- Insulating half-round wall of a furnace zone. It holds a heating element round a 120 mm chamber and lets one temperature probe through.
- Datum: chamber axis, parting plane and inner end, with the inner end down.
- Surrounding boards leave a space 164 mm wide, 82 deep and 84 high.
- Element: eight upright coils, 15.3 mm outside, on a 71 mm radius, every 22.5° from 11.25°. They are joined in pairs at the top. Links between pairs, and two tails, run 3 mm above the inner end. The tails leave backward, 76.6 mm left and right; from 30 mm behind the parting plane each is a lead-out rod 3 mm thick.
- The wound element goes in endwise, in one piece. A strip 15 mm wide then fills the middle between each pair, its back 77.3 mm from the axis.
- Probe: 6 mm, from the right, 22.5° behind the parting plane, 42 mm up.
- Chamber at 1,000 °C for a week, 1,050 °C for hours, and up to 1,200 °C, the furnace's rating; wire up to 1,250 °C.
- 40 a year, no moulds.

The wall must insulate beside wire at up to 1,250 °C and still be cut to shape without a mould. Ceramic fibre board of the 1,400 °C class does both and is milled dry, under extraction and with a dust mask, as its fibres may cause cancer. The common 1,260 °C class won't do: in lasting use it is good for only about 1,150 °C.

The coils are already linked in pairs when they go in, so separate bores wouldn't admit them. Each pair gets one pocket, 44 mm wide, 16 mm deep and running the full height, which leaves a few tenths of a millimetre round the coils for cement. The pocket's back lies within about 0.1 mm of the coils, so they can be bedded against it.

Toward the chamber each pocket is open, so that the wire can radiate. Lips about 4 mm thick remain at its outer edges, and the strip added later closes its middle.

Grooves 4 mm wide and 6 mm deep in the inner end take three links and both tails. They are open at that end, because the element enters from there.

The probe's 6.5 mm hole runs through the middle of the right-hand pocket, between two coils, and so misses the wire.

CAD program (build123d, mm):

```python
"""Lower probe muffle."""

from functools import cache
from math import cos, radians, sin
from build123d import *

UP = (0, 0, 1)
RIGHT = (1, 0, 0)
BACK = (0, 1, 0)
SIDES = (-1, 1)
CUT = Mode.SUBTRACT
CHAMBER_D = 120
CHAMBER_H = 200
DIVIDER_T = 16
MUFFLE = 82
ZONE_CAP_T = 8
MUFFLE_H = (CHAMBER_H - DIVIDER_T) / 2 - ZONE_CAP_T
COILS, CHANNEL_MOUTH, POCKET_MOUTH = 8, 8, 20
COIL_ANGLES = [180 * (k + 0.5) / COILS for k in range(COILS)]
COIL_R = 71
COIL_D = 14
COIL_END = 3
CHANNEL_D = 16
CHANNEL_R = COIL_R - 0.3
POCKET_ANGLES = [(a + b) / 2 for a, b in zip(COIL_ANGLES[::2], COIL_ANGLES[1::2])]
POCKET_R, POCKET_HALF = CHANNEL_R * cos(radians(COIL_ANGLES[0])), CHANNEL_R * sin(radians(COIL_ANGLES[0]))
LEAD_OUT_Y = 30
LEAD_OUT_SOCKET = (1.3, 8)
TAIL_X = COIL_R * cos(radians(COIL_ANGLES[0])) + COIL_D / 2
PROBE_D = 6
PROBE_HOLE = PROBE_D + 0.5
LINK_GROOVE = 4
PROBE_ANGLE = POCKET_ANGLES[-1]
PROBE_SEAT_R = 118


def at(point, z=UP, x=None):
    """A place whose own z axis, and x axis if given, point the given ways."""
    return Plane(origin=point, x_dir=x, z_dir=z).location


def polar(r, angle):
    return r * cos(radians(angle)), r * sin(radians(angle))


def across(size, middle=0):
    return middle - size / 2, middle + size / 2


def outline(points, plane=Plane.XY):
    """A closed sketch; a third number rounds that corner."""
    with BuildSketch(plane) as sketch:
        with BuildLine():
            Polyline(*[p[:2] for p in points], close=True)
        make_face()
        for u, v, radius in [p for p in points if len(p) == 3]:
            fillet(sketch.vertices().sort_by_distance((u, v, 0))[0], radius)
    return sketch.sketch


def prism(points, axis, span, mode=Mode.ADD):
    """Extrudes an outline along x (drawn in y, z), y (in x, z) or z (in x, y)."""
    low, high = sorted(span)
    plane, way = {"x": (Plane.YZ.offset(low), RIGHT), "y": (Plane.XZ.offset(-low), BACK), "z": (Plane.XY.offset(low), UP)}[axis]
    extrude(outline(points, plane), high - low, dir=way, mode=mode)


def block(xs, ys, zs, mode=Mode.ADD, r=0, axis="z"):
    """A box between limits, with the edges along one axis rounded."""
    us, vs, span = {"x": (ys, zs, xs), "y": (xs, zs, ys), "z": (xs, ys, zs)}[axis]
    corners = [(us[0], vs[0]), (us[1], vs[0]), (us[1], vs[1]), (us[0], vs[1])]
    prism([(*c, r) for c in corners] if r else corners, axis, span, mode)


def rods(d, length, starts=((0, 0, 0),), way=UP, mode=Mode.ADD):
    with Locations(*[at(p, way) for p in starts]):
        Cylinder(d / 2, length, align=(Align.CENTER, Align.CENTER, Align.MIN), mode=mode)


def holes(d, depth, mouths=((0, 0, 0),), way=UP):
    rods(d, depth, mouths, way, CUT)


def slot_field(length, width, middles, plane, turn=0):
    """A sketch of round-ended slots."""
    with BuildSketch(plane) as sketch:
        with Locations(*middles):
            SlotOverall(length, width, rotation=turn)
    return sketch.sketch


def probe_way(side=-1):
    """From the chamber's axis toward the probe's head: on the left, or with side = 1 on the right. The finished part is mirrored, so its probe comes from the right."""
    x, y = polar(1, PROBE_ANGLE)
    return Vector(-side * x, y)


def coil_links():
    """The straight wire behind neighbouring coils, at the far and the near end in turn."""
    links = []
    for k, (a, b) in enumerate(zip(COIL_ANGLES, COIL_ANGLES[1:])):
        outward = Vector(*polar(COIL_D / 2, (a + b) / 2), COIL_END if k % 2 else MUFFLE_H - COIL_END)
        links.append((Vector(polar(COIL_R, a)) + outward, Vector(polar(COIL_R, b)) + outward))
    return links


def coil_tail(side, end=LEAD_OUT_Y + LEAD_OUT_SOCKET[1] - 1):
    """From the back of an outermost coil sideways, round a corner, and into its lead-out."""
    x, y = polar(COIL_R, COIL_ANGLES[0])
    return [Vector(side * u, v, COIL_END) for u, v in ((x, y + COIL_D / 2), (TAIL_X, y + COIL_D / 2), (TAIL_X, end))]


def muffle_grooves():
    """The wire's ways in a muffle's near end."""
    tails = [coil_tail(s, MUFFLE + LINK_GROOVE) for s in SIDES]
    return coil_links()[1::2] + [stretch for tail in tails for stretch in zip(tail, tail[1:])]


def channel_mouths():
    """The ends of the slots that open the channels to the chamber."""
    return [(Vector(polar(CHANNEL_R, a)), Vector(polar(CHAMBER_D / 2 - 1, a))) for a in COIL_ANGLES]


def pockets():
    """The middles of each two channels that are joined."""
    return [[Vector(POCKET_R, s * POCKET_HALF).rotate(Axis.Z, a) for s in SIDES] for a in POCKET_ANGLES]


def pocket_mouths():
    """Where each pocket is opened to the chamber, between its two channels' mouths."""
    return [Vector(polar(CHAMBER_D / 2, a)) for a in POCKET_ANGLES]


def slot_between(start, end, width):
    return slot_field((end - start).length + width, width, [(0, 0)], Plane((start + end) / 2, end - start, UP))


@cache
def make_muffle():
    """Half of one zone: four pockets, which the strips added later part into eight keyhole channels, and grooves at z = 0 for the element's links and tails."""
    with BuildPart() as piece:
        block(across(2 * MUFFLE), (0, MUFFLE), (0, MUFFLE_H))
        holes(CHAMBER_D, MUFFLE_H)
        holes(POCKET_MOUTH, MUFFLE_H, pocket_mouths())
        for width, slots in ((CHANNEL_D, pockets()), (CHANNEL_MOUTH, channel_mouths())):
            for start, end in slots:
                extrude(slot_between(start, end, width), MUFFLE_H, mode=CUT)
        for start, end in muffle_grooves():
            extrude(slot_between(start, end, LINK_GROOVE), COIL_END, both=True, mode=CUT)
    return piece.part


def with_probe_hole(part, way):
    with BuildPart() as piece:
        add(part)
        holes(PROBE_HOLE, PROBE_SEAT_R, [(0, 0, MUFFLE_H / 2)], way)
    return piece.part


@cache
def make_probe_muffle():
    return with_probe_hole(make_muffle(), probe_way())


@cache
def make_lower_probe_muffle():
    with BuildPart() as piece:
        mirror(make_probe_muffle(), Plane.YZ)
    return piece.part


result = make_lower_probe_muffle()
```
